This is a horizontal member of a framed cupboard door, 450 mm wide and 25 mm thick. There are two per cabinet, 400 a year.

View it from the door's front with the door's outer edge down; x is from the middle, z up from that edge. The upright stiles stand at x = ±180. Each has a groove 8.2 mm wide and 8 mm deep at mid-thickness, and in it a mortise 25.5 mm deep whose straight part runs from z = 12 to 40. A plywood panel with an 8 mm edge enters 7.5 mm from above, with its visible field starting at z = 48.

A steel strike plate for a magnetic catch is screwed to the inside, across the left joint. One of its 3 × 16 mm screws falls in your part, at x = -171, z = 13. The catch pulls 15 N. Leaning on the open door puts 125 N of shear through this member.

The joints decide whether the door stays square. If the panel gave no help, 125 N over half the 360 mm between the stiles would bend each joint with 22,500 N·mm. A tenon 8 mm thick and 28 mm high has a section modulus of 1,045 mm³, so it sees about 22 N/mm². Mahogany with the grain along the rail takes that.

The tenons are 25 mm long and about a third of the rail's thickness, which leaves sound wood on both sides of the mortise. Beside each, a 12 mm high haunch fills the stile's groove out to the door's edge, where it would otherwise show as a hole.

The panel's groove is 8.2 mm wide and 8 mm deep. Tenons and groove are cut in one set-up on the router, and the haunches and the strike's pilot follow. The pilot is 16 mm deep, so it stops over 8 mm short of the painted front.

CAD program (OpenSCAD, mm):

```openscad
// Left strike rail. A rail of the paired doors, with a strike's second screw at one end.

$fn = 96;

FIT = 0.2;
GROOVE = 8;
TONGUE_T = 8;  // tenons, and panel edges routed to size from sheet of any EN 315 thickness
DOOR_TENON = 25;
HAUNCH = 12;
PILOT = 2.1;  // for a 3 mm wood screw
STRIKE_PILOT = 16;
DRILL_POINT = 0.3;  // in diameters
GAP = 2;
FRONT_W = 450;
FRONT_T = 25;
STILE_W = 45;
DOOR_RAIL_H = 48;
FIELD_W = FRONT_W - 2 * STILE_W;
CATCH_H = 14;
PAIR_CATCH_X = [-34, 34];
PAD_T = 8;
STRIKE_SCREWS = [-21, 21];
STRIKE_IN = PAD_T + CATCH_H / 2 - GAP;  // from the door's edge
PAIR_STRIKE_X = PAIR_CATCH_X[1] - GAP / 2;
LEFT = -1;

end = LEFT;
x = FRONT_W / 2 - PAIR_STRIKE_X - STRIKE_SCREWS[1];

eps = 0.01;

// A box centred in x and y, over a span in z.
module block(length, thick, z) {
    translate([-length / 2, -thick / 2, z[0]])
        cube([length, thick, z[1] - z[0]]);
}

// Outer edge at z = 0, panel groove in the other edge.
module door_rail() {
    shoulder = DOOR_RAIL_H - GROOVE;
    difference() {
        block(FIELD_W, FRONT_T, [0, DOOR_RAIL_H]);
        block(FIELD_W + 2 * eps, TONGUE_T + FIT, [shoulder, DOOR_RAIL_H + eps]);
    }
    block(FIELD_W + 2 * DOOR_TENON, TONGUE_T, [HAUNCH, shoulder]);
    block(FIELD_W + 2 * (GROOVE - FIT), TONGUE_T, [0, HAUNCH]);
}

// Blind hole that ends in the drill's point
module pilot(d) {
    rotate_extrude()
        polygon([
            [0, eps],
            [d / 2, eps],
            [d / 2, -STRIKE_PILOT],
            [0, -STRIKE_PILOT - DRILL_POINT * d],
        ]);
}

difference() {
    door_rail();
    translate([end * x, FRONT_T / 2, STRIKE_IN])
        rotate([-90, 0, 0])
            pilot(PILOT);
}
```
